Eight a year of this piece go into greased slip clutches that protect a robot's worm gears: it is the loose one of two cones that grip a bronze wheel rim from either side. From the rim's mid-plane, the rim is 10 mm deep on this side, and its bore opens at 10° a side from 88 mm diameter; under load the rim stretches by a few hundredths of a millimetre. The cone slides on a 40 mm hub, whose face is 1 mm beyond the mid-plane, and is driven by six 5 mm dowels on a 66 mm circle that stand 6.5 mm out of that face. A disc spring, 80 mm across, pushes on it with 8.6 kN, with its rim bearing 7 mm from the mid-plane, and the cone passes up to 223 Nm.

At the highest torque each dowel pushes with 223 / (6 × 0.033) = 1,130 N on 5 × 4.5 mm of hole, or 50 MPa. 7075-T6 takes that easily, and hard anodising gives it a face that can slip on greased bronze.

The cone starts 1 mm from the mid-plane, which leaves 2 mm to the hub's face, so the spring always presses on the cones and never on the hub. With its anodising it is 0.03 mm larger on the radius than the rim's bore, to make up for the rim's stretch. A coat of 0.05 mm adds about 0.025 mm to the radius, so the bare cone is turned only 0.005 mm larger. Over a face about 9 mm long the pressure is 8,600 / sin 10° / (π × 90 × 9.1) = 19 MPa.

The web is 6 mm thick. A recess of 80.6 mm, 3 mm deep, centres the spring and puts its rim at the required 7 mm. The bore is 40.08 mm and the dowel holes are reamed to 5.04 mm, so the cone slides freely as it beds in. Both are plugged during anodising: the coat would narrow them by about 0.05 mm, and holes of 4.99 mm would not go over the dowels.

CAD program (CadQuery, mm):

```python
"""Clutch cone."""

import math
import cadquery as cq

FIT = 0.02
BEARINGS = {6912: (60, 85, 13), 6905: (25, 42, 9), 6005: (25, 47, 12), 6808: (40, 52, 7), 7203: (17, 40, 12), 6812: (60, 78, 10), 6802: (15, 24, 5), 10008: (100, 116, 8)}
DOWEL = (5, 12)
WHEEL_HALF = 10
CONE_R = 44
CONE_ANGLE = 10
CONE_GAP = 1
CLUTCH_PCD = 66
CONE_GRIP = 0.03  # on the radius: with their hard anodising, the cones are larger than the rim's bore by as much as the spring stretches it
CONE_NARROW, CONE_WIDE = (CONE_R + CONE_GRIP + z * math.tan(math.radians(CONE_ANGLE)) for z in (CONE_GAP, WHEEL_HALF))
DISC_SET = 3.8
DISC_RECESS = 80.6
CLUTCH_RING = (37.5, 44.3, 1.7)
CLUTCH_GROOVE = (18.75, -12.5, -10.65)
DISC_FLOOR = CLUTCH_GROOVE[1] + CLUTCH_RING[2] + DISC_SET
CONE_BORE = BEARINGS[6808][0] / 2 + 2 * FIT
CLUTCH_CONE = [(CONE_BORE, -CONE_GAP, 0.3), (CONE_NARROW, -CONE_GAP), (CONE_WIDE, -WHEEL_HALF), (DISC_RECESS / 2, -WHEEL_HALF, 0.5), (DISC_RECESS / 2, DISC_FLOOR), (CONE_BORE, DISC_FLOOR, 0.3)]


def chamfered(profile):
    """The corners of a turned profile, with its chamfers cut."""
    corners = []
    for k, (r, z, *size) in enumerate(profile):
        for other in (profile[k - 1], profile[(k + 1) % len(profile)]) if size else ():
            share = size[0] / math.dist((r, z), other[:2])
            corners.append((r + (other[0] - r) * share, z + (other[1] - z) * share))
        if not size:
            corners.append((r, z))
    return corners


cone = (
    cq.Workplane("XZ")
    .polyline(chamfered(CLUTCH_CONE))
    .close()
    .revolve(360, (0, 0), (0, 1))
)

dowel_holes = (
    cq.Workplane("XY", origin=(0, 0, -CONE_GAP))
    .polarArray(CLUTCH_PCD / 2, 30, 360, 6)
    .circle(DOWEL[0] / 2 + FIT)
    .extrude(-WHEEL_HALF)
)

result = cone.cut(dowel_holes)
```
